Ten of these sheets, stacked, form the 2.0 mm high magnetic core of a tiny brushless motor. The yearly need is 800,000.

Requirements, from the motor's axis:
- The core is fixed on a tube 3.0 mm across.
- Twelve magnets turn round it, with their inner faces at a radius of 4.23 mm. They must never touch it.
- It carries nine coils, each of 12 turns of wire about 0.2 mm across over its enamel. The core gets a 0.08 mm insulating coat before winding, and the wire is laid in from outside.
- All ten sheets must line up on a keyed mandrel.
- At 55,000 rpm the field in the core alternates at 5.5 kHz, so losses matter.
- The peak torque on the whole core is 2 N mm.

Ten sheets in 2.0 mm means 0.2 mm electrical steel. Thin sheet suits 5.5 kHz: eddy loss grows with thickness squared, so 0.35 mm sheet would lose three times as much. The listed grade, M270-35A, is a 0.35 mm one, so a 0.2 mm equivalent has to be ordered.

At this volume a progressive die pierces bore, notch and slots and then blanks the rim. Tumbling removes burrs that could bridge the sheets.

The outside is 8.0 mm across, which leaves a 0.23 mm air gap. The bore is 3.04 mm, for a thin bond line.

Nine teeth 0.7 mm wide stand on a yoke 4.1 mm across. Each side of a tooth keeps about 0.75 mm² for wire, and 12 turns need 12 x 0.2² = 0.48 mm². The slot mouths are 0.7 mm wide, so the wire still passes after coating.

The 0.5 mm key notch lies behind a tooth, where the steel is deepest.

The model, in CadQuery:

```python
"""Stator lamination."""

from math import cos, radians, sin, sqrt
import cadquery as cq

STATOR_D, YOKE_D, TEETH, TOOTH_W, SHOE_T, SLOT_MOUTH, STATOR_BORE = 8, 4.1, 9, 0.7, 0.45, 0.7, 3.04
SHEET_T = 0.2
NOTCH_D = 0.5


def stator_slot():
    """The slot between two teeth, centred on +x: corners from the rim round to the rim."""
    half_pitch = radians(180 / TEETH)
    shoe = STATOR_D / 2 - SHOE_T

    def tooth_side(x):
        """The point at x along the side of the tooth below the slot."""
        y = TOOTH_W / 2
        return (x * cos(half_pitch) + y * sin(half_pitch), y * cos(half_pitch) - x * sin(half_pitch))

    root = tooth_side(sqrt((YOKE_D / 2) ** 2 - (TOOTH_W / 2) ** 2))
    heel = tooth_side(shoe - 0.05)
    flank = [(STATOR_D / 2 + 0.3, -SLOT_MOUTH / 2), (shoe + 0.05, -SLOT_MOUTH / 2), heel, root]
    return flank + [(x, -y) for x, y in flank[::-1]]


lamination = (
    cq.Workplane("XY")
    .circle(STATOR_D / 2)
    .circle(STATOR_BORE / 2)
    .extrude(SHEET_T)
)
notch = cq.Workplane("XY").center(STATOR_BORE / 2, 0).circle(NOTCH_D / 2).extrude(SHEET_T)
lamination = lamination.cut(notch)

slot = (
    cq.Workplane("XY")
    .polyline(stator_slot())
    .close()
    .extrude(SHEET_T)
    .edges("|Z")
    .fillet(0.18)
)
for i in range(TEETH):
    lamination = lamination.cut(slot.rotate((0, 0, 0), (0, 0, 1), (i + 0.5) * 360 / TEETH))

result = lamination
```
